The rear display of our store robot needs a housing that hangs on a bracket and carries the panel and its front frame. Thirty a year. Datum: the middle of the picture, on the bracket's face; z points out toward the viewer.

The bracket is 132 × 120 mm, with M4 threads in the VESA 100 pattern and a 30 mm cable hole in the middle. The display is 267 × 605 mm and 16.5 thick, weighs 3 kg, and has M3 ears at (±100, ±308.5). Plugs and electronics need 22 mm behind it. The front frame, 300 × 650 mm, closes the housing flush with its outline and is held at (±140, ±305) by M3 pillars 8 mm across.

A shopper may push on the screen with 100 N. The housing is in plain view and within reach of hands.

A tray folded from one sheet needs no tool, which suits 30 a year. I take 5052 aluminium, 3 mm thick, because it bends well at an inside radius equal to its thickness.

The outline follows the frame, 300 × 650 mm. The depth is 3 for the sheet, 22 for the plugs, 16.5 for the display and 0.5 to spare: 42 mm. The side walls run the full height and close over the ends of the upper and lower walls, with slits of 0.4 mm, so a viewer from the side sees an unbroken face.

The back has the four VESA holes, the cable hole, 4.2 mm holes for clinched standoffs under the ears, and 3.4 mm holes for the frame's pillars. The pillars just fit on the flat: their edge comes to 144 mm, where the bend begins. Their holes end only 2.3 mm short of it, and folding would pull them out of round, so these four are left out of the blank and drilled from behind once the side walls are folded.

The push is worst at one end of the screen, where all 100 N reach the back about 258 mm beyond the VESA screws. That is 26 N m, or 57 MPa in the flat sheet alone, and 5052-H32 bears about 160 MPa before it yields; the walls lower the stress further.

Cutting leaves the sheet's edges sharp, and hands can reach them at the corners and the rim. I have all cut edges broken by 0.3 mm before the housing is painted, except at the 4.2 mm holes, where the standoffs need the metal of the edge to clinch; the program states the size, and its solid keeps the edges square.

CAD program (build123d, mm):

```python
"""Rear pan."""

import functools
import math
from build123d import *

PAN_T = 3
PAN_DEEP = 42
VESA = 100
REAR = dict(z=840, wide=300, top=325, bottom=-325, chin=0, lit=(247, 585), screws=[(x, y) for x in (-140, 140) for y in (305, -305)])
DISPLAY_RIM, EAR_X, EAR_OUT, CABLE_HOLE = 10, 100, 6, 30
CLEAR = {3: 3.4, 4: 4.5, 5: 5.5, 6: 6.6, 8: 9}
STANDOFF_HOLE = 4.2
EDGE_BREAK = 0.3  # on all cut edges except the standoffs' holes, before painting; not modelled
UP = (0, 0, 1)
RIGHT = (1, 0, 0)
FORE = (0, -1, 0)
LOW = (Align.CENTER, Align.CENTER, Align.MIN)


def facing(point, way):
    """The place at a point, with its z along a way."""
    return Location(Plane(point, x_dir=(0, 1, 0) if abs(way[0]) > 0.9 else (1, 0, 0), z_dir=way))


def grid(wide, high, x=0.0, y=0.0):
    """The corners of a rectangle, or its two ends if one size is nought."""
    return [(x + u, y + v) for u in sorted({-wide / 2, wide / 2}) for v in sorted({-high / 2, high / 2})]


def lifted(spots, z):
    return [(x, y, z) for x, y in spots]


def boss(d, long, way, points, mode=Mode.ADD):
    with Locations(*[facing(p, way) for p in points]):
        Cylinder(d / 2, long, align=LOW, mode=mode)


def bore(d, deep, way, points):
    boss(d, deep, way, points, Mode.SUBTRACT)


def brick(xs, ys, zs, mode=Mode.ADD):
    with Locations(tuple(sum(span) / 2 for span in (xs, ys, zs))):
        Box(*(abs(b - a) for a, b in (xs, ys, zs)), mode=mode)


def strip(points, t, plane):
    """The section of a bent sheet: one face runs through the points, the other lies t to its left, and bends have an inside radius of t."""
    ways = [(Vector(b) - Vector(a)).normalized() for a, b in zip(points, points[1:])]
    lefts = [Vector(-w.Y, w.X) for w in ways]
    other = [Vector(p) + (a + b) * (t / (1 + a.dot(b))) for p, a, b in zip(points, lefts[:1] + lefts, lefts + lefts[-1:])]
    with BuildSketch(mode=Mode.PRIVATE) as section:
        Polygon(*[(p.X, p.Y) for p in other[::-1]], *points, align=None)
        for p, q, a, b in zip(points[1:], other[1:], ways, ways[1:]):
            for corner, radius in zip((p, q), (2 * t, t) if a.cross(b).Z > 0 else (t, 2 * t)):
                fillet(section.vertices().sort_by_distance(corner)[0], radius)
    face = section.face()
    return plane * (face if face.normal_at().Z > 0 else -face)


def ears(screen):
    return grid(2 * EAR_X, screen["lit"][1] + 2 * (DISPLAY_RIM + EAR_OUT))


def chin_foot(screen):
    """Where the pan's lower wall, which leans back by the chin's angle, meets its back."""
    return screen["bottom"] - PAN_DEEP * math.tan(math.radians(screen["chin"]))


def screen_pan(screen, standoffs, screws=(), slots=()):
    """A box folded from one sheet. The side walls close over the ends of the upper and lower ones."""
    half, top, foot, bend = screen["wide"] / 2, screen["top"], chin_foot(screen), 2 * PAN_T
    chin = math.radians(screen["chin"])
    up_chin, setback = Vector(0, math.sin(chin), math.cos(chin)), bend * math.tan(math.pi / 4 + chin / 2)
    chin_long = PAN_DEEP / math.cos(chin)
    lengthwise = strip([(screen["bottom"], PAN_DEEP), (foot, 0), (top, 0), (top, PAN_DEEP)], PAN_T, Plane.YZ)
    crosswise = strip([(-half, PAN_DEEP), (-half, 0), (half, 0), (half, PAN_DEEP)], PAN_T, Plane.XZ.offset(bend - top))
    chin_face = Plane((0, foot, 0), RIGHT, Vector(RIGHT).cross(up_chin))
    wall = half - PAN_T - 0.4
    with BuildPart() as pan:
        extrude(lengthwise, half - bend, both=True)
        extrude(crosswise, top - bend - foot - setback, dir=FORE)
        brick((-wall, wall), (top - PAN_T, top), (bend, PAN_DEEP))
        with BuildSketch(chin_face):
            with Locations((0, (setback + chin_long) / 2)):
                Rectangle(2 * wall, chin_long - setback)
        extrude(amount=-PAN_T)
        with BuildSketch(Plane.YZ.offset(half - PAN_T), Plane.YZ.offset(-half)):
            Polygon((foot + bend * math.tan(chin), bend), (top, bend), (top, PAN_DEEP), (screen["bottom"], PAN_DEEP), align=None)
        extrude(amount=PAN_T)
        for x, up, long, wide in slots:
            with BuildSketch(chin_face):
                with Locations((x, up)):
                    SlotOverall(long, wide)
            extrude(amount=-PAN_T, mode=Mode.SUBTRACT)
        for d, spots in ((CABLE_HOLE, [(0, 0)]), (CLEAR[4], grid(VESA, VESA)), (STANDOFF_HOLE, standoffs), (CLEAR[3], [*screen["screws"], *screws])):  # VESA 100
            bore(d, PAN_T, UP, lifted(spots, 0))
    return pan.part


@functools.cache
def make_rear_pan():
    """The four holes for the frame's pillars lie close to a bend, and are drilled after folding."""
    return screen_pan(REAR, ears(REAR))


result = make_rear_pan()
```
